A flat sprung hook, 4 mm thick with an 8.5 mm bore, keeps a drone's payload from sliding off its mounting plate, and this part holds the hook down on the plate, gives it its pivot, guides its spring and stops it at both ends of a 23° swing. Measured from the pivot toward the craft's right and rear, the plate has holes for M3 screws at (0, 0) and (33.2, 5.4); the spring, 4 mm across and 23 mm long when the hook is shut, starts on the hook at (11, 22.5) and points at the second hole, and the hook's 7 mm wide finger tail leaves the pivot forward and to the left, 30° off straight ahead. The hook's hub is 16 mm across; its flat back, when shut, lies 13 mm to the right of the pivot, between 24 and 27 mm behind it, and swings to the right to open. The payload can push on the pivot with 100 N, only 9 mm is free above the plate, and 60 are needed a year.

Pivot, lid, spring guide and two stops would be several small pieces in sheet metal. Printed in PA12 they are one, 6.5 mm high under the 9 mm limit.

The pivot is an 8 mm stud, which leaves 0.25 mm all round in the hook. At 100 N it bears 100 / (8 × 4) = 3 MPa, which nylon takes easily. The lid is 2 mm thick and stands 4.5 mm above the plate, so the 4 mm hook turns freely below it.

The spring lies in a channel 4.5 mm wide along the chord of the hook's swing, so that it stays nearly straight while it is pressed. The channel's nose stops the hook when open. A 4 mm post, 11 mm from the pivot, meets the tail and stops it when shut.

Both screw points have 4 mm holes for M3 inserts, one of them inside the pivot, so a screw backs up the stud where the load arrives.

CAD program (build123d, mm):

```python
"""Latch housing."""

import math
from functools import cache
from build123d import *

INSERT_HOLE = 4
HOOK_T = 4
HOOK_BACK = 13
HOOK_SWING = 23
HOOK_TAIL, HOOK_TAIL_AT = (44, 7), -60
LATCH_PIVOT, LATCH_PLAY, LATCH_H, LATCH_W, LATCH_POST = 8, 0.25, 6.5, 9, (11, 4)
SPRING_R = 25
SPRING_AT = 116
SPRING_D = 4
SPRING_L = 23


def point(frame, x=0, y=0, z=0):
    return tuple(round(v, 3) for v in (frame * Pos(x, y, z)).position)


def plan(frame, x, y):
    return point(frame, x, y)[:2]


SPRING_LINE = Rot(Z=SPRING_AT) * Pos(SPRING_R, 0) * Rot(Z=90 + HOOK_SWING / 2)
LATCH_BOLTS = [(0, 0), plan(SPRING_LINE, SPRING_L + 5, 0)]


@cache
def make_latch_housing():
    """Pivot, roof and spring guide; a post stops the hook shut, the guide's nose stops it open.

    The origin is the pivot's middle on the plate; x points to the craft's left, y to its rear and z up, so places to the right have a negative x.
    """
    roof, (reach, post_d) = HOOK_T + 2 * LATCH_PLAY, LATCH_POST
    post = plan(Rot(Z=HOOK_TAIL_AT - math.degrees(math.asin((HOOK_TAIL[1] + post_d) / 2 / reach))), reach, 0)
    guide = Edge.make_line(plan(SPRING_LINE, 0, 0), LATCH_BOLTS[1])
    with BuildPart() as housing:
        with BuildSketch():
            SlotArc(guide, LATCH_W)
            with Locations(Rot(Z=HOOK_SWING) * Pos(-HOOK_BACK, 0)):
                Rectangle(2 * SPRING_R, 4 * SPRING_R, align=(Align.MIN, Align.CENTER), mode=Mode.SUBTRACT)
            with Locations(SPRING_LINE):
                Rectangle(SPRING_L, SPRING_D + 2 * LATCH_PLAY, align=(Align.MIN, Align.CENTER), mode=Mode.SUBTRACT)
            Circle(LATCH_PIVOT / 2)
            with Locations(post):
                Circle(post_d / 2)
        extrude(amount=roof)
        with BuildSketch(Plane.XY.offset(roof)):
            for line in (guide, Edge.make_line((0, 0), plan(SPRING_LINE, SPRING_L / 2, 0)), Edge.make_line((0, 0), post)):
                SlotArc(line, LATCH_W)
        extrude(amount=LATCH_H - roof)
        with Locations(*LATCH_BOLTS):
            Hole(INSERT_HOLE / 2)
    return housing.part


result = make_latch_housing()
```
